On the side of a linear module, two speed dials and three lamps need a common face. It also has to keep the dials from falling out.

It is glued into a pocket, 41.3 x 20.5 mm with 2.15 mm corners and 0.5 mm deep, in the floor of a recess 1.5 mm deep, and shouldn't stand out of the recess. From the panel's centre, the dials are at x ±10.2, y -2.3. Their visible ends are 4.4 mm across, and the collars behind them 6 mm. Light pipes of 3 mm end at (-2.5, 1.6), (-2.5, -3.4) and (2.5, -3.4).

Each dial has ten steps, 36 degrees apart, with the slowest pointing to -x. The marks must survive wiping and screwdrivers. Indoor use, up to 55 °C, 400 pieces a year.

Holes of 4.8 mm let the dials turn freely yet cover the edge of their 6 mm collars, so the panel itself retains them. The light pipes get 3.3 mm holes.

Polycarbonate sheet of 0.8 mm is stiff enough to hold the collars back and stays 1.2 mm below the module's side face. A laser engraves the marks and cuts holes and outline in the same job, so marks and holes share one position and no tool is needed for 400 a year.

The marks are cut 0.3 mm deep and 0.15 mm wide, where print would rub off, and leave 0.5 mm of sheet beneath. Ten ticks run from 2.9 to 3.9 mm around each dial's centre. The slowest step's tick runs on to 4.9 mm, so the scale has a clear start.

The outline is 41 x 20.2 mm with 2 mm corners, which leaves 0.15 mm free all round in the pocket.

CAD program (build123d, mm):

```python
"""Control panel."""

from build123d import *

SIDES = (-1, 1)
WIDTH = 97
SIDE_Y = WIDTH / 2
RECESS_Z = 25.5
RECESS_DEPTH = 1.5
RECESS_Y = -SIDE_Y + RECESS_DEPTH
PANEL_X, PANEL_L, PANEL_W, PANEL_R, PANEL_T = 308, 41, 20.2, 2, 0.8
POCKET_DEPTH = 0.5
PANEL_Y = RECESS_Y + POCKET_DEPTH
DIAL_SPAN, DIAL_Z, LAMP_PITCH, LAMP_Z = 20.4, 23.2, 5, 22.1
DIAL_SPOTS = [(PANEL_X + s * DIAL_SPAN / 2, PANEL_Y, DIAL_Z) for s in SIDES]
LAMP_XS = [PANEL_X + s * LAMP_PITCH / 2 for s in SIDES]
LAMP_SPOTS = [(LAMP_XS[0], PANEL_Y, LAMP_Z + LAMP_PITCH), *((x, PANEL_Y, LAMP_Z) for x in LAMP_XS)]
LAMP_D = 3
DIAL_D = 4.4
TICKS, TICK_FROM, TICK_TO, FIRST_TICK_TO, TICK_W, TICK_DEPTH = 10, 2.9, 3.9, 4.9, 0.15, 0.3
PANEL_DIALS = [(x - PANEL_X, z - RECESS_Z) for x, _, z in DIAL_SPOTS]
PANEL_LAMPS = [(x - PANEL_X, z - RECESS_Z) for x, _, z in LAMP_SPOTS]
PANEL_DIAL_D, PANEL_LAMP_D = DIAL_D + 0.4, LAMP_D + 0.3

with BuildPart() as panel:
    with BuildSketch():
        RectangleRounded(PANEL_L, PANEL_W, PANEL_R)
        with Locations(*PANEL_DIALS):
            Circle(PANEL_DIAL_D / 2, mode=Mode.SUBTRACT)
        with Locations(*PANEL_LAMPS):
            Circle(PANEL_LAMP_D / 2, mode=Mode.SUBTRACT)
    extrude(amount=PANEL_T)
    with BuildSketch(Plane.XY.offset(PANEL_T)):
        with Locations(*PANEL_DIALS), PolarLocations((TICK_FROM + TICK_TO) / 2, TICKS):
            Rectangle(TICK_TO - TICK_FROM, TICK_W)
        with Locations(*[(x - TICK_FROM, y) for x, y in PANEL_DIALS]):  # the slowest step
            Rectangle(FIRST_TICK_TO - TICK_FROM, TICK_W, align=(Align.MAX, Align.CENTER))
    extrude(amount=-TICK_DEPTH, mode=Mode.SUBTRACT)

result = panel.part
```
